A small rod is wanted to join a ring magnet to the end of a sliding acetal stem.

The stem's end is zero. The magnet butts against it from below; it is 18 mm long, with a 4 mm bore, and is magnetised across. Its field has to pass through the rod with little loss. Only 0.5 mm below the magnet is a thin floor, so nothing may stand out of the magnet. Above zero the stem is 13.88 mm across, with a solid core for 20 mm; its socket will be made to suit your rod. A 2 x 10 mm spring pin crosses the stem 6 mm above zero.

The joint carries 20 N along the axis and 10 N mm of twist, at 5 to 70 °C in air that may be damp. One goes in each gripper, 1,500 a year.

The field rules out the usual non-magnetic stainless steels, and damp air rules out plain steel. Ferritic 430 conducts the flux and resists rust.

The rod is 3.9 mm across, which leaves 0.05 mm all round for adhesive. It goes 17.5 mm into the magnet and so ends 0.5 mm inside it. The bond has π x 3.9 x 17.5 = 214 mm², so 20 N loads it with 0.09 MPa. Another 10 mm goes into the stem, which makes 27.5 mm in all.

The spring pin passes through a 2 mm cross hole, countersunk on both sides so that the pin finds its way in. It leaves 0.95 mm of steel on each side at the middle.

The rod is turned to 3.9 mm from bright bar, faced to length, chamfered 0.3 mm at both ends and drilled in a jig.

The part in CadQuery (millimetres):

```python
"""Arbor."""

import cadquery as cq

MAGNET_BORE = 4
BOND = 0.05
ARBOR_D = MAGNET_BORE - 2 * BOND
ARBOR_IN_MAGNET, ARBOR_IN_STEM, ARBOR_EDGE = 17.5, 10, 0.3
ARBOR_L = ARBOR_IN_MAGNET + ARBOR_IN_STEM
PIN_D = 2
PIN_SINK = 2.4  # the free pin enters it
ARBOR_PIN_AT = 6
RIGHT = (1, 0, 0)
BACK = (0, 1, 0)
LEFT = (-1, 0, 0)


def cross_place(x, z):
    """The mouth of a hole that runs across the axis, from that x."""
    return cq.Plane(origin=(x, 0, z), xDir=BACK, normal=RIGHT if x > 0 else LEFT)


arbor = (
    cq.Workplane("XY", origin=(0, 0, -ARBOR_IN_MAGNET))
    .circle(ARBOR_D / 2)
    .extrude(ARBOR_L)
    .edges("%CIRCLE")
    .chamfer(ARBOR_EDGE)
)
for side in (-1, 1):
    arbor = (
        arbor.copyWorkplane(cq.Workplane(cross_place(side * ARBOR_D / 2, ARBOR_PIN_AT)))
        .pushPoints([(0, 0)])
        .cskHole(PIN_D, PIN_SINK, 90)
    )

result = arbor
```
